In a charging dock's ramp, a small lever lifts a metal contact against the robot parked above it. Take the lever's pivot as datum, y toward the dock's tower and z square to the ramp. The ramp's 2 mm skin has its upper face at z 3.3 and an opening 20 mm wide, from y −39 to 3. Saddles of 2.5 mm bore stand 10.1 to 11.9 mm either side of the middle. The contact is a 0.3 mm bronze strip, 13 mm wide, whose hump is 11.5 mm long, centred at y −26, and bent up from its flanges with an inside radius of 0.6 mm; the flanges lie under the lever, with 1.8 mm holes 8.8 mm before and behind that centre. A 5 mm spring at y −12 pushes up with 2.3 N, and 3.6 N after 4.5° of travel. A dock has two, so 200,000 a year.

The spring gives 2.3 × 12 / 26 = 1.1 N at the hump, and 1.7 N when pressed down by 4.5°, which is 2 mm there. Such loads suit a plain ABS moulding.

The plate is 1.6 mm thick and lies flush with the ramp, 0.3 mm clear of the opening all round. Skirts 1.4 mm wide along both sides and the front stiffen it. Stub pins of 2.3 mm drop into the saddles, so no separate axle is needed.

A window of 13.4 by 12.8 mm lets the hump through. Its ends are 0.65 mm from the hump, and so clear the 0.6 mm bends at the hump's foot. A window 12 mm long would leave only 0.25 mm there and foul the bends, which would hold the flanges about 0.1 mm off the plate. The longer one still leaves 1.6 mm of plate before each stud. Two 1.6 mm studs pass through the contact's flanges and are staked hot into 2.6 mm heads, which saves screws in a very low space. A lug at the front catches under the ramp's skin and sets the upper stop. A short peg centres the spring.

The part in build123d (millimetres):

```python
"""Contact carrier."""

import math
from build123d import *

WALL = 2
DRAFT = 1
SIDES = (-1, 1)  # left, right
CUT = Mode.SUBTRACT
CARRIER_W, CARRIER_Y = 20, (-83, -41)
CONTACT_W = 13
CONTACT_Y = -70
CONTACT_T = 0.3
CARRIER_PIVOT = -44
CARRIER_SPRING = 12
CONTACT_STUDS = [(0, CONTACT_Y - CARRIER_PIVOT + way * 8.8) for way in SIDES]
CARRIER_SINK, CARRIER_UNDER = 1.3, 1.7  # pivot under the ramp's skin, and plate over the pivot


def lean(height, draft=DRAFT):
    return abs(height) * math.tan(math.radians(draft))


def span(middle, size):
    return middle - size / 2, middle + size / 2


def grown(ends, by):
    return min(ends) - by, max(ends) + by


def panel(xs, ys, radius=0, grow=0):
    """A rectangle with round corners, moved outward by grow."""
    xs, ys = grown(xs, grow), grown(ys, grow)
    with BuildSketch() as outline:
        with Locations((sum(xs) / 2, sum(ys) / 2)):
            if radius:
                RectangleRounded(xs[1] - xs[0], ys[1] - ys[0], radius + grow)
            else:
                Rectangle(xs[1] - xs[0], ys[1] - ys[0])
    return outline.sketch


def level(edges, z):
    """The edges that lie at one height."""
    return edges.filter_by(lambda edge: all(abs((edge @ t).Z - z) < 0.001 for t in (0, 0.5, 1)))


def footed(solid, z, radius):
    """A wall, rib or boss with a radius where it meets the floor at that height."""
    box = solid.bounding_box()
    plane = Plane((box.center().X, box.center().Y, z), z_dir=(0, 0, z - box.center().Z))
    floor = Solid.make_cylinder(box.diagonal, box.size.Z, plane)
    joined = solid + floor
    roots = level(joined.edges(), z).filter_by(lambda edge: (edge @ 0 - plane.origin).length < box.diagonal - 1)
    return joined.fillet(radius, roots).split(plane, Keep.BOTTOM)


def drafted(outline, zs, draft=DRAFT, mode=Mode.ADD, at=(Location(),), ends=(0, 0), root=None):
    """Extrudes outline(0) from the first height to the second, narrowing by the draft. ends: radii round those two faces. root: a floor's height, and the radius there."""
    sections = [outline(grow).moved(Location((0, 0, z))) for grow, z in zip((0, -lean(zs[1] - zs[0], draft)), zs)]
    solid = Solid.make_loft([section.face().outer_wire() for section in sections], ruled=True)
    for z, radius in zip(zs, ends):
        if radius:
            solid = solid.fillet(radius, level(solid.edges(), z))
    if root:
        solid = footed(solid, *root)
    add([solid.moved(place) for place in at], mode=mode)


def block(xs, ys, zs, radius=0, draft=DRAFT, mode=Mode.ADD, at=(Location(),), **rounds):
    """A drafted pad or pocket; its sizes hold at the first height."""
    drafted(lambda grow: panel(xs, ys, radius, grow), zs, draft, mode, at, **rounds)


def posts(points, d, zs, draft=DRAFT, mode=Mode.ADD):
    """Round bosses or cored holes; d holds at the second height, their tip."""
    foot, top = sorted(zs)
    root = d / 2 + lean(top - foot, draft)
    with Locations(*[(x, y, (foot + top) / 2) for x, y in points]):
        if draft:
            Cone(*((root, d / 2) if zs[0] < zs[1] else (d / 2, root)), top - foot, mode=mode)
        else:
            Cylinder(d / 2, top - foot, mode=mode)


def along_x(profile, xs, mode=Mode.ADD):
    """Extrudes a profile of (y, z) corners."""
    with BuildSketch(Plane.YZ.offset(xs[0])) as section:
        with BuildLine():
            Polyline(*profile, close=True)
        make_face()
    extrude(section.sketch, xs[1] - xs[0], dir=(1, 0, 0), mode=mode)


def rod_x(xs, y, z, d, mode=Mode.ADD):
    with Locations((sum(xs) / 2, y, z)):
        Cylinder(d / 2, abs(xs[1] - xs[0]), rotation=(0, 90, 0), mode=mode)


def carrier_blank(stud=1.6):
    """A carrier as moulded, round its pivot; the studs are staked over the contact afterwards."""
    top, under, half = WALL + CARRIER_SINK, CARRIER_UNDER, CARRIER_W / 2 - 0.3
    front, back = (y - CARRIER_PIVOT for y in grown(CARRIER_Y, -0.3))
    with BuildPart() as carrier:
        along_x([(front, under), (back, under), (back, top), (front + 1.6, top), (front, top - 0.7)], (-half, half))
        for side in SIDES:
            block((side * (half - 1.4), side * half), (front, back), (under, 0.1), draft=0)
            block((side * (half - 1.4), side * half), span(0, 4), (0.1, -1.2), draft=0)
            rod_x((side * (half - 1), side * (half + 2.4)), 0, 0, 2.3)
        block((-half, half), (front, front + 1.4), (under, 0.1), draft=0)
        block(span(0, 8), (front - 1.8, front), (CARRIER_SINK, 0.1), draft=0)  # a lug stops it under the ramp
        block(span(0, CONTACT_W + 0.4), span(CONTACT_Y - CARRIER_PIVOT, 12.8), (under, top), draft=0, mode=CUT)  # its ends clear the bends at the hump's foot
        posts([(0, -CARRIER_SPRING)], 3.4, (under, under - 1.2), 10)
        posts(CONTACT_STUDS, 1.6, (under, under - stud), 0)
    return carrier.part


under = CARRIER_UNDER - CONTACT_T
with BuildPart() as carrier:
    add(carrier_blank(CONTACT_T))
    posts(CONTACT_STUDS, 2.6, (under, under - 0.5), 0)  # staked heads

result = carrier.part
```
